Carries a 0.8 kg cabinet heater on its rail and houses the wiring. Datum: x from the middle, y rearward from the screw axes, z up from the feet.

- Rail: TH 35-7.5 or TH 35-15 (lips 1 and 1.5 thick), centre z 125, bearing plane y 34.
- Finned body: stands at z 43, up to 140 °C; needs air from below. Hub 30.6 x 16. Ports for 3.5 tapping screws at x ±21. Rear ledges begin at x ±22, front faces y 25.7. Leads leave at the centre in a 4.5 sleeve.
- Terminal: 19.2 wide, on a seat centred at y 24, z 20.5, leaning 25°. Claws 23.9 apart grip 2 mm; tenon 1.6 x 8.
- Latch: 15 wide, ears 18 wide and 1.9 thick at z 37.5, 78 and 98. Drops in 6 high, works over 3. Its 4 mm spring stands at z 81.7.
- Cover: arms 7.2 wide at z 21, hooking behind a 2 mm wall.
- 20,000 a year.

The hub's 140 °C decides the material: PPS with 40% glass, injection moulded. Most walls are 2 mm, with 0.6° of draft.

The box is open underneath, with air gaps before and behind the hub. A 2.5 mm deck carries the hub and takes the screws. The back plate rises to z 163, stiffened by a rim and two ribs. At rail height two ties reach forward to hook in front of the ledges with 0.3 mm of play, so the body slides on from above and can still grow in length.

Three hooks, 10 wide, take the rail's upper lip. Their sloping seats draw either lip thickness to the plate. Three pairs of lips hold the latch's ears; dropped in 6 mm high, the ears clear them. Windows through the plate under hooks and lips let the mould form these undercuts without more slides.

The terminal's seat is a 2 mm sloping plate with a mortise for the tenon. Notches beside the bay take the cover's arms.

The part in FreeCAD (millimetres):

```python
"""Base."""

from math import cos, radians, sin, tan

import FreeCAD as App
import Part
from FreeCAD import Vector

DRAFT, PLAY, LOOSE, CORNER_R = 0.6, 0.2, 0.3, 0.5
LEAN = tan(radians(DRAFT))
BODY_Z = 43
SIDE_FINS = {-23.5: 6, -16.4: 15, -8.2: 18, 0: 18, 8.2: 18, 17.4: 18, 26.7: 18}  # y: free length
PORT_X = 21
LEDGE_X = 22
SCREW_HOLE = 3.9
PORTS = [(PORT_X, 0), (-PORT_X, 0)]
PTC_T = 2.5
ELECTRODE_T = 0.5
WRAP_T = 0.2
STACK_T = PTC_T + 2 * ELECTRODE_T
TUBE_T = 1
POTTING_T = 0.4
CAVITY_D = STACK_T + 2 * (WRAP_T + TUBE_T + POTTING_T)
BASE_W, BASE_FRONT, BASE_REAR, FLARE, WALL = 59, -12, 34, 4, 2
FOOT_H, FOOT_Y = 3, 29.5
BAY_W, BAY_WALL = 20.2, 1.6
NOTCH_Z, NOTCH_W, NOTCH_H, NOTCH_D, SCREEN_X = 21, 23.6, 7.6, 5.5, 14.5
WINDOW_Y, WINDOW_Z0, WINDOW_Z1 = -8, 7.3, 12
VENT_H, PLATE_Y, PLATE_TOP = 4, 28.5, 163
DECK_Y, DECK_T, LEAD_SLOT = 8, 2.5, 6
TIE_L, TIE_Y = 24, max(SIDE_FINS) - 1 - LOOSE
RIB_X = BAY_W / 2 + BAY_WALL - (BASE_REAR - BASE_FRONT) * LEAN - WALL / 2
RAIL_Z, RAIL_RECESS, RAIL_SLOT, CLIP_H = 125, 35.6, 1.6, 5.4
RAIL_LOW, RAIL_HIGH = RAIL_Z - RAIL_RECESS / 2, RAIL_Z + RAIL_RECESS / 2
HOOK_W, HOOK_T, HOOK_REACH, HOOK_XS = 10, 3, 3.4, (-21, 0, 21)
HOOK_FACE = [(1, 0), (RAIL_SLOT, 0.35), (1.9, 1.9), (4.4, HOOK_REACH)]  # behind the plate, below the root: seat, flank and lead-in
LATCH_W = 15
LATCH_L = 36
LATCH_TRAVEL = 3
EAR_L = 5
EAR_ZS = (37.5, 78, 98)
COIL_D = 4
COIL_L = 23
COIL_Z = RAIL_LOW - 2.5 - COIL_L
LIP_X, LIP_L = LATCH_W / 2 + PLAY, EAR_L + LATCH_TRAVEL
LIP_W = RIB_X - WALL / 2 - LIP_X
TERM_L = 18
TERM_TILT = 25
TERM_Y = -5.9
TERM_Z = 8.5
BACK_L = 21.5
BACK_Y = (BACK_L - TERM_L) / 2
FACE_T = 1.6
COLLAR_T = 0.8
BUTTON_TRAVEL = 2
TERMINAL = App.Placement(Vector(0, TERM_Y, TERM_Z), App.Rotation(Vector(1, 0, 0), TERM_TILT - 90))
BAR_T = 0.8
LEAF_T, LEAF_R, LEAF_ANGLE, TIP_ANGLE, TIP_L = 0.4, 1.6, 32, 55, 1.2
TWIN_LEG = 6.5
SINGLE_LEG = 10.3
BOW_R = LEAF_R + LEAF_T
KNEE_H = TIP_L * sin(radians(TIP_ANGLE)) + LEAF_R * (cos(radians(LEAF_ANGLE)) - cos(radians(TIP_ANGLE)))
TWIN_H, SINGLE_H = (BOW_R * (1 + cos(radians(LEAF_ANGLE))) + leg * sin(radians(LEAF_ANGLE)) + KNEE_H for leg in (TWIN_LEG, SINGLE_LEG))
BAR_Z = FACE_T + COLLAR_T + BUTTON_TRAVEL
SHELF_Z = BAR_Z + BAR_T + TWIN_H
ROOF_Z = SHELF_Z + BAR_T + SINGLE_H
LID_T = 1.2
RIM_H = 1
STANDOFF = 4
TENON_T = 1.6
TENON_L = 8
TERM_D = ROOF_Z + BAR_T + RIM_H
SEAT_L = BACK_L + 2 * LID_T
MORTISE_H = (TENON_L + LOOSE) * cos(radians(TERM_TILT)) + WALL * sin(radians(TERM_TILT))
LID = TERMINAL * App.Placement(Vector(0, BACK_Y, TERM_D), App.Rotation())
SEAT = LID * App.Placement(Vector(0, 0, LID_T + STANDOFF), App.Rotation())


def block(x, z, width, height, y0, y1):
    """A pad or pocket that has its full size at y0 and is drafted toward y1."""
    depth = abs(y1 - y0)
    lean = depth * LEAN
    wedge = Part.makeWedge(-width / 2, 0, -height / 2, lean - height / 2, lean - width / 2,
                           width / 2, depth, height / 2, height / 2 - lean, width / 2 - lean)
    wedge.Placement = App.Placement(Vector(x, y0, z), App.Rotation(Vector(0, 0, 1), 180 if y1 < y0 else 0))
    return wedge


def plan_prism(outline, z, height):
    """An outline of x and y, extruded upward from z."""
    points = [Vector(x, y, z) for x, y in outline]
    return Part.Face(Part.makePolygon(points + points[:1])).extrude(Vector(0, 0, height))


def side_prism(outline, x, width):
    """An outline of y and z, extruded to the right from x."""
    points = [Vector(x, y, z) for y, z in outline]
    return Part.Face(Part.makePolygon(points + points[:1])).extrude(Vector(width, 0, 0))


def symmetric(half):
    """A whole outline from the corners of its right half."""
    return half + [(-x, y) for x, y in reversed(half)]


def base_half(y):
    return BASE_W / 2 + (y - BASE_FRONT) * tan(radians(FLARE))


def bay_half(y):
    return BAY_W / 2 - (y - BASE_FRONT) * LEAN


def seat_corner(end, depth):
    """y and z of the seat's upper (-1) or lower (1) end, so deep behind its face."""
    corner = SEAT.multVec(Vector(0, end * (SEAT_L - PLAY) / 2, depth))
    return corner.y, corner.z


def bay_cutout():
    """Side outline of the window in each bay wall, which opens to the rear behind the seat."""
    y, z = seat_corner(-1, WALL)
    knee = WINDOW_Z1 + 2 * PLAY
    return [(BASE_REAR, 0), (BASE_REAR, z + PLAY), (y, z), (y + (z - knee) * tan(radians(TERM_TILT)), knee),
            (WINDOW_Y, WINDOW_Z1), (WINDOW_Y, WINDOW_Z0), (DECK_Y, WINDOW_Z0 - PLAY), (DECK_Y, 0)]


def plate_windows(under_hooks=0):
    """The blocks that are cut through the back plate under hooks and lips."""
    web, height = BASE_REAR - WALL, HOOK_REACH + 1
    return ([(x, RAIL_HIGH - height / 2, HOOK_W + 1, height, web, BASE_REAR + under_hooks) for x in HOOK_XS]
            + [(x, z - LATCH_TRAVEL / 2, 2 * LIP_W, LIP_L + 1, web, BASE_REAR + WALL + PLAY) for x in (LIP_X, -LIP_X) for z in EAR_ZS])


def tie_windows():
    """The blocks that are cut through the back plate, up to the undersides of the ties."""
    return [(s * (LEDGE_X - LOOSE + HOOK_T / 2), RAIL_Z, HOOK_T, TIE_L + 1, BASE_REAR, TIE_Y) for s in (1, -1)]


front, rear, inner, clip = BASE_FRONT, BASE_REAR, BASE_FRONT + WALL, BASE_REAR + CLIP_H
plate_z, plate_h, deck = (BODY_Z + PLATE_TOP) / 2, PLATE_TOP - BODY_Z, BODY_Z - DECK_T
mortise = SEAT.multVec(Vector(0, 0, WALL / 2))

# Right half: a box that is open for the air, and the wall of the terminal bay
plan = plan_prism([(bay_half(front), front), (base_half(front), front), (base_half(rear), rear), (base_half(rear) - WALL, rear),
                   (base_half(inner) - WALL, inner), (bay_half(inner), inner)], FOOT_H, BODY_Z - FOOT_H)
plan = plan.makeFillet(CORNER_R, [e for e in plan.Edges if e.BoundBox.XMin > BAY_W and e.BoundBox.YMax < 0])
parts = [plan_prism([(bay_half(front), front), (bay_half(front) + BAY_WALL, front),
                     (bay_half(rear) + BAY_WALL, rear), (bay_half(rear), rear)], 0, BODY_Z)]
parts.append(Part.makeBox(WALL - PLAY, WALL, FOOT_H,  # rear foot
                          Vector(base_half(FOOT_Y) - WALL / 2 - (WALL - PLAY) / 2, FOOT_Y - WALL / 2, 0)))
for x0, x1, y, lean in ((0, RIB_X, rear, -LEAN), (RIB_X, BASE_W / 2 - CORNER_R, DECK_Y, LEAN)):
    # deck under the hub, drafted forward in the bay and rearward beside it
    parts.append(side_prism([(front, BODY_Z), (front, deck + front * lean), (y, deck + y * lean), (y, BODY_Z)], x0, x1 - x0))
seat = Part.makeBox(RIB_X, SEAT_L - PLAY, WALL, Vector(0, -(SEAT_L - PLAY) / 2, 0))  # sloping seat of the terminal
seat.Placement = SEAT
parts.append(seat)
half = plan.multiFuse(parts).removeSplitter()
half = half.cut(side_prism(bay_cutout(), bay_half(rear) - PLAY, 2 * BAY_WALL))
parts = [block(SCREEN_X, (WINDOW_Z1 + deck) / 2, BAY_WALL, deck - WINDOW_Z1 + WALL, inner, 0)]  # screen behind the notch
for x, z in ((RIB_X, seat_corner(-1, WALL)[1] + PLAY), (HOOK_XS[-1], BODY_Z)):  # guide of the latch, and a rib under the rail
    parts.append(block(x, (z + RAIL_LOW) / 2, WALL, RAIL_LOW - z, rear, clip))
for z in EAR_ZS:  # lips over the ears of the latch, and its lower stop
    parts.append(block((LIP_X + RIB_X) / 2, z - LATCH_TRAVEL / 2, RIB_X - LIP_X, LIP_L, rear, clip))
parts.append(block(RIB_X - WALL, RAIL_LOW - LATCH_L - LATCH_TRAVEL - WALL / 2, 2 * WALL, WALL, rear, clip))
half = half.multiFuse(parts).removeSplitter()
base = half.fuse(half.mirror(Vector(0, 0, 0), Vector(1, 0, 0))).removeSplitter()

base = base.cut([
    block(0, BODY_Z, BASE_W - 2 * WALL, 2 * VENT_H, front, -DECK_Y),  # air gap over the front wall
    block(0, BODY_Z, 2 * RIB_X - WALL, 2 * VENT_H, rear, DECK_Y),  # air passage behind the hub
    block(0, NOTCH_Z, NOTCH_W, NOTCH_H, front, front + NOTCH_D),  # notches for the cover
    block(0, BODY_Z, LEAD_SLOT, 2 * VENT_H, front, CAVITY_D / 2),  # slot for the leads
    block(0, mortise.z, TENON_T + 2 * PLAY, MORTISE_H, mortise.y + TENON_L / 2, DECK_Y),  # mortise in the seat
] + [Part.makeCylinder(SCREW_HOLE / 2, 2 * BODY_Z, Vector(x, y, 0)) for x, y in PORTS])

# Back plate, with its rim, two ribs and two ties that hook the finned body at the height of the rail
plate = plan_prism(symmetric([(base_half(PLATE_Y), PLATE_Y), (base_half(rear), rear)]), BODY_Z, plate_h)
base = base.fuse(plate).removeSplitter()
base = base.cut(block(0, plate_z - WALL / 2, 2 * (base_half(PLATE_Y) - WALL), plate_h - WALL + PLAY, PLATE_Y, rear - WALL))
parts = []
for s in (1, -1):
    parts.append(block(s * RIB_X, plate_z - WALL / 2, WALL, plate_h, rear, PLATE_Y))
    parts.append(block(s * (LEDGE_X - PLAY), RAIL_Z, 2 * (WALL + LOOSE), TIE_L, rear, TIE_Y - WALL))

# Fixed hooks for the upper lip of the rail, and the seat of the spring
for x in HOOK_XS:
    parts.append(block(x, RAIL_HIGH + (HOOK_T - HOOK_REACH) / 2, HOOK_W, HOOK_T + HOOK_REACH, rear, clip))
base = base.multiFuse(parts).removeSplitter()
# the recess: hooks and ribs lead the rail in, and a sloping seat draws it to the plate
recess = side_prism([(rear, RAIL_HIGH), (rear, RAIL_LOW), (rear + RAIL_SLOT, RAIL_LOW), (clip, RAIL_LOW - CLIP_H), (clip, RAIL_HIGH - HOOK_REACH)]
                    + [(rear + y, RAIL_HIGH - z) for y, z in reversed(HOOK_FACE)], -BASE_W / 2, BASE_W)
base = base.cut(recess)
for window in plate_windows() + tie_windows():
    base = base.cut(block(*window))
base = base.fuse(block(0, COIL_Z - WALL / 2, COIL_D, WALL, rear, rear + COIL_D))

result = base.removeSplitter()
Part.show(result)
```
